- Seats a 100 kg battery in a vehicle's tub, screens it from the drive chains at both sides, and carries a shelf of electrics above it.
- Datum: battery centre, on top of the two steel bearers; x toward the vehicle's end.
- Battery: 530 x 370 x 260 high on a 3 mm pad. It is held by four M10 bolts at (±283, ±140) through its feet into the bearers.
- Shelf: flat underside 279 up, M6 screws from above at x -75 and 265, y ±220; about 12 kg.
- Turning axle ends and chains begin at y ±204 and reach 195 up. Chain tensioners rise to shelf height where x is below -130. On the +y side a tensioner's bolt head, which doesn't turn, begins at y 200.6 (x -210, 191 up).
- Chains must be fitted and serviced from above with the tray in place.
- Sheltered, with heavy jolts. 400 a year.

There are only 19 mm between the battery's side and the nearest turning part, and the screen has to stand in that gap. A 2 mm sheet leaves 10 mm to the battery and 7 mm to the axle ends. The tensioner's bolt head, which stands still, is only 3.6 mm away; a side bent half a degree out of square moves 1.7 mm there. The bolts clamp battery foot, tray and bearer together, so the thin floor doesn't have to carry the weight.

It is one sheet of S235, laser-cut and bent into a trough 390 mm wide inside and 606 mm long. The ends stay open, since no chain runs there. The sides stand 269 mm above the bearers, higher than the battery.

For the shelf I don't fold a full flange outward, because it would roof over the chains. Four tabs, 60 mm wide, reach out at the screws, and the chains can be got at between them. The inner tabs stop short of the tensioners. Two millimetres is too thin to tap, so the tabs take M6 clinch nuts.

The part in build123d (millimetres):

```python
"""Battery tray, drawn at its height in the vehicle: z counts from the ground, and the top of the bearers lies at z = 221."""

from build123d import *

def grid(xs, ys):
    return [(x, y) for x in xs for y in ys]


def both(*values):
    return [way * v for v in values for way in (-1, 1)]


CLEAR = {3: 3.4, 4: 4.5, 5: 5.5, 6: 6.6, 8: 9, 10: 11, 12: 13.5, 16: 17.5, 20: 21}  # ISO 273 clearance holes
CLINCH = {4: (5.4, 7.9, 2), 5: (6.4, 8.7, 2), 6: (8.7, 11, 4)}  # self-clinching nuts: hole, body, height
CLINCH_HOLE = {d: sizes[0] for d, sizes in CLINCH.items()}
PLATE = 6
BELLY_Z = 200
FLOOR_Z = BELLY_Z + PLATE
THIN_SHEET, THIN_R = 2, 2
BEARER_T = 15
BAY_X = 595
BATTERY_BOLTS = grid(both(283), both(140))
TRAY_Z, TRAY_HALF, TRAY_LENGTH = FLOOR_Z + BEARER_T + THIN_SHEET, 195, 606
SHELF_Z = 500
TABS_X, TAB_W, TAB_END = (520, 860), 60, 236  # between them the chain ways are open from above
SHELF_SCREWS = grid(TABS_X, both(220))
DOWN = (Align.CENTER, Align.CENTER, Align.MAX)


def folded(points, thickness, radius, plane):
    """Section of a bent sheet: one face runs through the points, and the metal lies to its left."""
    near = [Vector(p) for p in points]
    ways = [(b - a).normalized() for a, b in zip(near, near[1:])]
    normals = [Vector(-w.Y, w.X) for w in ways]
    far = [p + (m + n) * thickness / (1 + m.dot(n)) for p, m, n in zip(near, normals[:1] + normals, normals + normals[-1:])]
    with BuildSketch(plane) as section:
        Polygon(*[(p.X, p.Y) for p in near + far[::-1]], align=None)
        for k in range(1, len(near) - 1):
            inner, outer = (far[k], near[k]) if ways[k - 1].cross(ways[k]).Z > 0 else (near[k], far[k])
            fillet(section.vertices().sort_by_distance(inner)[0], radius)
            fillet(section.vertices().sort_by_distance(outer)[0], radius + thickness)
    return section.sketch


def holes(plane, points, diameter, depth):
    """Drills the piece in hand from the plane, against its normal."""
    if points:
        with Locations(*[plane.location * Pos(*p) for p in points]):
            Cylinder(diameter / 2, depth, align=DOWN, mode=Mode.SUBTRACT)


def level(z):
    return Plane.XY.offset(z)


def around(centre, points):
    return [(centre[0] + x, centre[1] + y) for x, y in points]


with BuildPart() as tray:  # its sides guard the chains, and four tabs carry the shelf
    half = [(TRAY_HALF, TRAY_Z), (TRAY_HALF, SHELF_Z), (TAB_END, SHELF_Z)]
    extrude(folded(half[::-1] + [(-y, z) for y, z in half], THIN_SHEET, THIN_R, Plane.YZ), TRAY_LENGTH / 2, both=True)
    with BuildSketch(Plane.XZ):
        with Locations((0, SHELF_Z)):
            Rectangle(TRAY_LENGTH, 20)
        with Locations(*[(x - BAY_X, SHELF_Z) for x in TABS_X]):
            Rectangle(TAB_W, 20, mode=Mode.SUBTRACT)
    extrude(amount=TAB_END, both=True, mode=Mode.SUBTRACT)
    holes(level(TRAY_Z), BATTERY_BOLTS, CLEAR[10], THIN_SHEET)
    holes(level(SHELF_Z), around((-BAY_X, 0), SHELF_SCREWS), CLINCH_HOLE[6], THIN_SHEET)

result = tray.part
```
